The connector box at the back of a robot's base needs a roof and two sides. It slips over a cast trunk on the base. Datum: the base's centre on its underside, x forward.

- The trunk runs from x −392 to −305. Its sides are milled at y ±272; its top, at z 219, stays as cast.
- Threads in each side: M8 at x −365, z 82 and 140; M5 at x −330, z 76.
- A cable throat, 300 wide and also 219 high, continues to x −258. Its roof must be covered.
- The base's rear feet reach back to x −330, up to z 38 and out to y ±302.
- The box ends at x −600, with its floor at z 20. The floor's rear corner is cut off by 35 at 45°. Floor, back and front panels are made to suit this part and are welded in.
- Die-casting spray and dust. Painted cell equipment, 200 a year.

One sheet folded twice gives roof and sides without a seam on top, where spray lands. It is 2 mm mild steel S235, laser cut, brushed on both faces while flat, folded, and powder coated after welding.

The inside is 545 wide, which leaves 0.5 to each milled side, so the screws pull it up without bending it much. The roof's underside is at z 222, 3 above the cast top, because that face varies.

A tongue 300 wide and 50 long carries the roof over the throat to x −255. Each side is notched from x −345 forward and up to z 62; without that it would strike the feet. The lower rear corners are cut at 35 × 45° to follow the floor.

Holes are 9 for M8 and 5.5 for M5. The bends have a 2 mm inside radius, and cut edges are broken by 0.3.

The part in CadQuery (millimetres):

```python
"""Box hood."""

import cadquery as cq

CLEARANCE = {5: 5.5, 8: 9}  # ISO 273 medium

BRUSHED_EDGE = 0.3
THROAT = ((-150, 150), (10, 219))
TRUNK_WALL = (-321, -305)
TRUNK_Z = (30, THROAT[1][1])
TRUNK_HALF = 272
TRUNK_SIDE_Z = 62
BOX_SCREW_AT = [(-365, 82), (-365, 140)]
CORNER_SCREW_AT = [(-330, 76)]
BOX_PLAY, CAST_GAP = 0.5, 3  # to each milled side of the trunk, and to the faces that stay as cast
BOX_T, BOX_BEND, BOX_X, BOX_CHAMFER = 2, 2, (-600, TRUNK_WALL[1]), 35
BOX_Z = (20, TRUNK_Z[1] + CAST_GAP + BOX_T)
BOX_TONGUE, BOX_NOTCH = ((BOX_X[1], -255), (-150, 150)), (-345, TRUNK_SIDE_Z)
BOX_HALF = TRUNK_HALF + BOX_PLAY


def block(x, y, z):
    """A box between the given limits."""
    return cq.Workplane("XY", origin=(x[0], y[0], z[0])).box(x[1] - x[0], y[1] - y[0], z[1] - z[0], centered=False)


def brush_outline(sheet, thickness, bend_length):
    """Breaks the cut edges of a sheet on both its sides."""
    # all edges but those across the thickness and those along the bends
    cut = sheet.edges().filter(lambda e: all(abs(e.Length() - length) > 1e-4 for length in (thickness, bend_length)))
    return cut.chamfer(BRUSHED_EDGE)


(low, top), half, wide = BOX_Z, BOX_HALF, BOX_HALF + BOX_T

outside = block(BOX_X, (-wide, wide), (low, top)).edges("|X and >Z").fillet(BOX_BEND + BOX_T)
inside = block(BOX_X, (-half, half), (low, top - BOX_T)).edges("|X and >Z").fillet(BOX_BEND)
tongue = block(*BOX_TONGUE, (top - BOX_T, top))
notch = block((BOX_NOTCH[0], BOX_X[1]), (-wide, wide), (low, BOX_NOTCH[1]))
corner = (
    cq.Workplane("XZ")
    .polyline([(BOX_X[0], low), (BOX_X[0] + BOX_CHAMFER, low), (BOX_X[0], low + BOX_CHAMFER)])
    .close()
    .extrude(wide, both=True)
)

hood = outside.cut(inside).union(tongue).cut(notch).cut(corner)
hood = brush_outline(hood, BOX_T, BOX_X[1] - BOX_X[0])

for spots, screw in ((BOX_SCREW_AT, 8), (CORNER_SCREW_AT, 5)):
    hood = hood.cut(cq.Workplane("XZ").pushPoints(spots).circle(CLEARANCE[screw] / 2).extrude(wide, both=True))

result = hood
```
